The moving rod of an electric cylinder, pushed and pulled by a nut carrier at its lower end.

Requirements:
- A Ø16 ball screw runs up inside it, with a Ø16.7 bush on its tip.
- It slides and twists in a bronze bush of 25.04 bore and through a Ø25 wiper. At the end of stroke the wiper's lip comes within 15 mm of the rod's top.
- Lower end: carrier with an M22 × 1.5 thread 25 deep, under a Ø25 socket whose floor the rod seats on.
- Upper end: a bonded plug, Ø17.46 × 20, with a 5 mm cross pin 10 below the top.
- From socket floor to top: 363 mm.
- Force 8.4 kN peak both ways, in a leg up to 950 mm between its pivots.
- It must be possible to hold it while its threads are tightened.
- 600 a year, some dust.

The screw inside sets the bore: 17, for a tip bush of 16.7. With 24.94 outside, that leaves a wall of 4 mm. Taken as this tube over the full 950 mm, the leg buckles at π² × 210,000 × 14,900 / 950² = 34 kN, four times the peak.

The rod is turned from C45 tube, ground, and hard chromed to wear well in bush and wiper. Thread, seat and pin hole are masked.

The lower end has M22 × 1.5 up to a 3 mm relief, so the shoulder seats squarely in the socket. That relief is the weakest section, 19.8 outside and 17 inside: 8,400 / 81 = 104 MPa, which C45 bears easily.

At the top the bore opens to 17.5 for 22 mm, 2 deeper than the plug. Two flats, 22 across, take a spanner. They are 10 long, so they stay 5 clear of the wiper. Overall length is 363 + 25 = 388.

The model, in CadQuery:

```python
"""Rod; z = 0 is its threaded lower end, 25 below the socket's floor."""

import cadquery as cq

LEAD_IN = 0.5
ROD_D = 24.94
ROD_BORE = 17
ROD_L = 388
ROD_THREAD = 22
ROD_THREAD_L = 25
RELIEF_L = 3
RELIEF_D = 2.2
PLUG_D = 17.5
PLUG_L = 20
PIN_D, PIN_AT = 5, 10
ROD_FLATS, ROD_FLATS_L = 22, 10  # for a spanner; they stay 5 clear of the wiper
PLUG_ROOM = PLUG_L + 2


def half_section(points):
    """A half section, (diameter, height) points, to revolve about Z."""
    return cq.Workplane("XZ").polyline([(d / 2, z) for d, z in points]).close()


def spanner_flats(flats, z):
    """What is cut from a round part along Z to leave two flats that face +y and -y."""
    return cq.Workplane("XY", origin=(0, 0, z)).pushPoints([(0, flats), (0, -flats)]).rect(flats, flats)


relief, root = ROD_THREAD_L - RELIEF_L, ROD_THREAD - RELIEF_D
rod = half_section([
    (ROD_BORE, 0), (ROD_THREAD - 2, 0), (ROD_THREAD, 1), (ROD_THREAD, relief),
    (root, relief), (root, ROD_THREAD_L), (ROD_D, ROD_THREAD_L), (ROD_D, ROD_L),
    (PLUG_D + 2 * LEAD_IN, ROD_L), (PLUG_D, ROD_L - LEAD_IN),
    (PLUG_D, ROD_L - PLUG_ROOM), (ROD_BORE, ROD_L - PLUG_ROOM),
]).revolve(360, (0, 0, 0), (0, 1, 0))
rod = rod.cut(cq.Workplane("YZ").center(0, ROD_L - PIN_AT).circle(PIN_D / 2).extrude(ROD_D, both=True))
rod = rod.cut(spanner_flats(ROD_FLATS, ROD_L).extrude(-ROD_FLATS_L))

result = rod
```
